Please design the rail that carries the right half of a panel nest and ties the stand's top together. The stand is 15-series slotted profile, 38.1 mm pitch, 8.2 mm slots, and all rail tops are level.

Measure along the rail from the nest's centre, plus to the rear. A leg stands under it from 412 to 488, with two M8 holes, tapped 30 deep, in its top at 431 and 469. A 76.2 mm wide rail butts against its left side, with M8 end holes at -30 and +8. A single rail butts against its right side, end hole at 182. The nest bolts down on top at -300 and +300, and a tie plate bolts on underneath at 250 and 360, all M8.

The front nest bolt brings up to 150 N. The nest's base ends at -379 and the rail must not show in front of it; at the rear, stop by 500. Indoors, dry. Five a year.

The rail has to meet three slotted members and take bolts above and below, so it is a length of the same profile: one 38.1 mm cell in 6063-T6, sawn to 828 mm. It runs from -340, which is 40 mm past the front nest bolt and still under the nest, to 488, flush with the back of the leg.

The nest and the tie plate need no machining, because their T-nuts slide in the top and bottom slots. The leg and the two butting rails do need cross holes: two down into the leg, two to the left and one to the right. Each is 9 mm with a 14.5 mm counterbore, 12.3 deep. That takes the screw head through the slot's lips onto the solid core, where tightening cannot spread them. An M8 x 50 screw then has 25.8 mm of profile to cross and 24 mm left for the tapped end. At this length the counterbores are cut on the router.

CAD program (CadQuery, mm):

```python
"""Cross rail. z runs to the rear from the rail's front end, which lies 340 in front of the nest's centre.
x points up and y to the right, so a hole along LEFT goes down, one along FRONT to the left and one along BACK to the right."""

import cadquery as cq

BOTH = (-1, 1)
CLEAR = {"M3": 3.4, "M4": 4.5, "M5": 5.5, "M6": 6.6, "M8": 9, "M10": 11}
M8_SEAT = 14.5

M = 38.1
HALF = M / 2
SLOT_W, SLOT_LIP, SLOT_ROOM, SLOT_KNEE, SLOT_DEPTH = 8.2, 3.5, 21, 6.9, 12.3
PROFILE_R, CORE_D, CORNER_VOID, CORNER_IN = 3, 6.8, 5, 4.5
SLOT_FLOOR = SLOT_ROOM - 2 * (SLOT_DEPTH - SLOT_KNEE)

CENTRE_LEG, RIGHT_LEG, REAR_LEG = (-99, -11), (444, 182), (174, 450)
RAIL_REACH = 340                                   # the rails under the nest
LENGTH = RAIL_REACH + REAR_LEG[1] + M


def profile(length):
    """15-series light section: a T-slot on each outer face, a core hole, and voids in the corners."""
    half_slot = [(HALF + 1, SLOT_W / 2), (HALF - SLOT_LIP, SLOT_W / 2), (HALF - SLOT_LIP, SLOT_ROOM / 2),
                 (HALF - SLOT_KNEE, SLOT_ROOM / 2), (HALF - SLOT_DEPTH, SLOT_FLOOR / 2)]
    slot = (
        cq.Workplane("XY")
        .polyline(half_slot + [(u, -v) for u, v in reversed(half_slot)])
        .close()
        .extrude(length)
    )
    core = cq.Workplane("XY").circle(CORE_D / 2).extrude(length)
    voids = (
        cq.Workplane("XY")
        .rarray(M - 2 * CORNER_IN, M - 2 * CORNER_IN, 2, 2)
        .circle(CORNER_VOID / 2)
        .extrude(length)
    )
    section = cq.Workplane("XY").rect(M, M).extrude(length).edges("|Z").fillet(PROFILE_R)
    for angle in (0, 90, 180, 270):
        section = section.cut(slot.rotate((0, 0, 0), (0, 0, 1), angle))
    return section.cut(core).cut(voids)


def bolt_ways(body, plane, points):
    """Cross holes in a slot, counterbored so that the head sits on the profile's core."""
    return (
        body.copyWorkplane(plane)
        .pushPoints(points)
        .cboreHole(CLEAR["M8"], M8_SEAT, SLOT_DEPTH, M)
    )


bar = profile(LENGTH)
bar = bolt_ways(bar, cq.Workplane("YZ", origin=(HALF, 0, 0)),
                [(0, RAIL_REACH + REAR_LEG[1] + s * HALF) for s in BOTH])
bar = bolt_ways(bar, cq.Workplane("ZX", origin=(0, HALF, 0)),
                [(RAIL_REACH + CENTRE_LEG[1] + s * HALF, 0) for s in BOTH])
bar = bolt_ways(bar, cq.Workplane("XZ", origin=(0, -HALF, 0)),
                [(0, RAIL_REACH + RIGHT_LEG[1])])

result = bar
```
